- Spent cover film leaves a pair of toothed wheels downward. This part stops it from sticking to the larger wheel and winding round it.
- Datum: that wheel's axis; x to the rear, y up, depth from the inner end of its teeth.
- Wheel: 40 mm over the teeth, 10.8 mm deep. A 42 mm flange follows from 10.8 to 12.9 mm. The nip lies level with the axis on the rear side, and the wheel carries film downward from there.
- The smaller wheel is 20.8 mm across, with its axis at x = 28.8.
- Mounting: a machined face at y = -25, looking down, which ends at x = -8. Two M3 holes lie at x = -23 and x = -13, both at depth 3.3 mm.
- The film is 9.3 mm wide, centred at depth 5.2 mm, and pulls with up to 4.3 N.
- Never touch the teeth. Dust and film scraps must fall away.
- 3,000 pieces a year.

Film that clings to the wheel has to meet an edge soon after the nip, close to the teeth but not touching them. One laser-cut and bent piece of 1 mm stainless 304 reaches there from the screw face.

- **Lip:** the sheet runs back under the wheel and turns up by 90°. The lip's edge stands about 39° past the nip, 0.5 mm off the tooth tips, and still 7 mm from the smaller wheel.
- **Step in the lip:** the high part is 8 mm wide and ends 0.5 mm short of the wheel's flange. The lip's foot on both sides of it is 4.2 mm lower, so it passes under the flange.
- **Stiffness:** two arms, 2.7 and 2.6 mm wide, carry the lip and overhang the seat by about 25 mm. A 4.3 N pull bends them by up to about 0.4 mm at the lip's edge, within the 0.5 mm gap.
- **Holes:** 3.4 mm for M3 screws, 10 mm apart. Once tight, two screws stop the lip from turning into the wheel. Until then their play in the holes lets it swing up to 1.4 mm sideways, and the flange is only 0.5 mm away, so hold the lip clear of the flange while tightening.
- **Dust:** what gets past the lip would stay on a closed sheet, a flat ledge about 24 mm long under the wheel. So the sheet has an opening below the film's whole width, from depth 0 to 10.3 mm. It starts at x = -8, where the seat ends, runs on through the bend and ends in the lip at y = -21. Dust and scraps from the film drop through it; only dust that strays past the film's edges can settle on the arms. To leave room for the arms, the sheet behind the rear screw, and the lip's foot up to y = -17, reach from depth -2.7 to 12.9 mm, where the space is clear.

The bend's inside radius equals the sheet's thickness, which 304 takes without cracking.

The model, in build123d:

```python
"""Stripper. Keeps spent film from winding onto the larger wheel: its lip stands 0.5 off the teeth.

The origin is the front screw hole at the seat: x = -23, y = -25 and depth 3.3 from the wheel's datum.
Here x runs to the rear, y toward the inner end of the teeth and z down.
"""

from math import atan2, degrees
from build123d import *

O = Vector(0, 0)


def heading(a, b):
    return degrees(atan2(b.Y - a.Y, b.X - a.X))


STRIPPER_SCREWS = (244, 254)             # counted along the whole machine; only their distance is used here
STRIPPER_T = 1


def outline(*corners, about=O):
    """A polygon of (x, y), (x, y, radius) or (point, radius) corners, with its origin at about."""
    corners = [(c[0].X, c[0].Y, c[1]) if isinstance(c, tuple) and isinstance(c[0], Vector) else (*c, 0)[:3] for c in corners]
    corners = [(Vector(x, y) - about, radius) for x, y, radius in corners]
    with BuildSketch() as sketch:
        Polygon(*[point for point, _ in corners], align=None)
        for point, radius in corners:
            if radius:
                fillet(sketch.vertices().sort_by_distance(point)[0], radius)
    return sketch.sketch


def drill(diameter, *points, about=O):
    """Through holes along z."""
    with Locations(*[Vector(point) - about for point in points]):
        Hole(diameter / 2)


def flange(plane, a, b, thickness, angle, shape):
    """Bends a flange, inside radius one thickness, off the edge a-b of the sheet that lies on plane to the right of a-b.

    shape is its length, or a sketch with x along a-b and y outward. Returns the flange's plane.
    """
    a, b = Vector(a), Vector(b)
    width = (b - a).length
    edge = Plane(plane.location * Pos(a) * Rot(0, 0, heading(a, b)))
    centre = 2 * thickness if angle > 0 else -thickness
    section = edge.location * Rot(90, 0, 0) * outline((0, 0), (width, 0), (width, thickness), (0, thickness))
    revolve(section, Axis(edge.from_local_coords((0, 0, centre)), edge.x_dir * angle), abs(angle))
    bent = Plane(edge.location * Pos(0, 0, centre) * Rot(angle, 0, 0) * Pos(0, 0, -centre))
    if isinstance(shape, (int, float)):
        shape = outline((0, 0), (width, 0), (width, shape), (0, shape))
    extrude(bent.location * shape, thickness)
    return bent


with BuildPart() as stripper:
    extrude(outline((-5, -7, 5), (12, -9.6, 5), (38, -9.6), (38, 6), (12, 6), (-5, 5, 5)), STRIPPER_T)
    flange(Plane.XY, (38, 6), (38, -9.6), STRIPPER_T, -90,
           outline((0, 0), (15.6, 0), (15.6, 7, 0.5), (13, 7, 0.5), (13, 11.2, 0.5), (5, 11.2, 0.5), (5, 7, 0.5), (0, 7, 0.5)))
    # Dust and scraps fall through this opening, which runs from the seat's end through the bend into the lip's foot
    extrude(outline((15, -7, 0.5), (41, -7), (41, 3.3), (15, 3.3, 0.5)), 4, both=True, mode=Mode.SUBTRACT)
    drill(3.4, O, (STRIPPER_SCREWS[1] - STRIPPER_SCREWS[0], 0))

result = stripper.part
```
